An encoder rides on the end of a motor shaft. Its body must not turn, yet must follow the shaft's small wobble and end movement.

- Datum: the tops of two fixed bosses, z = 0, on the shaft axis.
- Bosses: 9 mm across, M3 threads, at x = ±30.5, y = 0.
- Encoder: 50 mm across, front face at z = 9, M3 threads at x = 0, y = ±17. Washers 0.8 mm thick lie between it and this part.
- A fixed hub, 42 mm across, rises to z = 5 below the encoder; the shaft, 15 mm across, to z = 5 as well. The encoder's own shaft, up to 14 mm across, runs on from there to its face.
- The encoder's angle must be adjustable by 4° each way from behind.
- Load: drag of the encoder's bearings, with quick reversals.
- End movement: up to 0.6 mm.
- 5,000 a year.

Stiff in rotation and soft along the shaft: thin sheet does that if it is wide in its own plane. I take 301 spring stainless, 0.4 mm thick, blanked and bent in one multi-slide tool.

A flat ring, 42 mm outside and 22 mm inside, lies against the washers at z = 8.2. The washers hold it off the encoder, so it is free to flex between the screws. Two legs, 14 mm wide, drop from it at x = ±24, outside the hub, and turn outward into feet on the bosses. The foot screws then stand outside the encoder's rim, where a driver reaches them from behind.

The slots in the feet are 8 mm long, across the line of the bosses. An M3 screw can move 2.5 mm each way in them, which is 4.7° at 30.5 mm radius. The bends have a 1.6 mm radius, four times the thickness, so the hard strip does not crack.

The model, in FreeCAD:

```python
"""Torque support. Spring sheet: a ring before the encoder's face and two legs with slotted feet. z = 0 is the underside of the feet."""

import math
import FreeCAD as App
import Part
from FreeCAD import Vector

CLEARANCE = {3: 3.4, 4: 4.5}
BOSS_R = 30.5
BOSS_AT = 177
ENCODER_AT = 186
ENCODER_SCREW_R = 17
SUPPORT_T, SUPPORT_BEND_R, SUPPORT_OD, SUPPORT_ID, SUPPORT_W = 0.4, 1.6, 42, 22, 14
SUPPORT_LEG_X, SUPPORT_TIP_X, SUPPORT_SLOT_L = 24, 34.5, 8
SPACER_T = 0.8


def polar(radius, angle):
    return radius * math.cos(math.radians(angle)), radius * math.sin(math.radians(angle))


def rounded_outline(corners, y=0):
    """Face parallel to XZ from square corners (x, z, radius)."""
    points = [Vector(x, y, z) for x, z, _ in corners]
    bends = []
    for i, corner in enumerate(points):
        radius = corners[i][2]
        back = (points[i - 1] - corner).normalize()
        ahead = (points[(i + 1) % len(points)] - corner).normalize()
        middle = corner + (back + ahead) * (radius * (1 - math.sqrt(0.5)))
        bends.append((corner + back * radius, middle, corner + ahead * radius))
    edges = []
    for i, (start, middle, end) in enumerate(bends):
        edges.append(Part.LineSegment(bends[i - 1][2], start).toShape())
        if corners[i][2]:
            edges.append(Part.Arc(start, middle, end).toShape())
    return Part.Face(Part.Wire(edges))


def slot(x, length, width, height):
    """Upright slot cutter, long along Y."""
    w, s = width / 2, (length - width) / 2
    wire = Part.Wire([
        Part.LineSegment(Vector(x + w, -s, 0), Vector(x + w, s, 0)).toShape(),
        Part.Arc(Vector(x + w, s, 0), Vector(x, s + w, 0), Vector(x - w, s, 0)).toShape(),
        Part.LineSegment(Vector(x - w, s, 0), Vector(x - w, -s, 0)).toShape(),
        Part.Arc(Vector(x - w, -s, 0), Vector(x, -s - w, 0), Vector(x + w, -s, 0)).toShape(),
    ])
    return Part.Face(wire).extrude(Vector(0, 0, height))


ENCODER_SCREWS = [polar(ENCODER_SCREW_R, 90), polar(ENCODER_SCREW_R, 270)]
SUPPORT_DROP = ENCODER_AT - SPACER_T - BOSS_AT

t, r, x = SUPPORT_T, SUPPORT_BEND_R, SUPPORT_LEG_X
leg = [(SUPPORT_TIP_X, 0, 0), (SUPPORT_TIP_X, t, 0), (x, t, r), (x, SUPPORT_DROP, r + t), (0, SUPPORT_DROP, 0), (0, SUPPORT_DROP - t, 0), (x - t, SUPPORT_DROP - t, r), (x - t, 0, r + t)]
right = rounded_outline(leg, -SUPPORT_W / 2).extrude(Vector(0, SUPPORT_W, 0))
left = right.mirror(Vector(0, 0, 0), Vector(1, 0, 0))
disc = Part.makeCylinder(SUPPORT_OD / 2, t, Vector(0, 0, SUPPORT_DROP - t))
support = right.multiFuse([left, disc]).removeSplitter()

cutters = [Part.makeCylinder(SUPPORT_ID / 2, SUPPORT_DROP)]
for sx, sy in ENCODER_SCREWS:
    cutters.append(Part.makeCylinder(CLEARANCE[3] / 2, SUPPORT_DROP, Vector(sx, sy, 0)))
for boss_x in (BOSS_R, -BOSS_R):
    cutters.append(slot(boss_x, SUPPORT_SLOT_L, CLEARANCE[3], SUPPORT_DROP))
support = support.cut(cutters).removeSplitter()

result = support
Part.show(result)
```
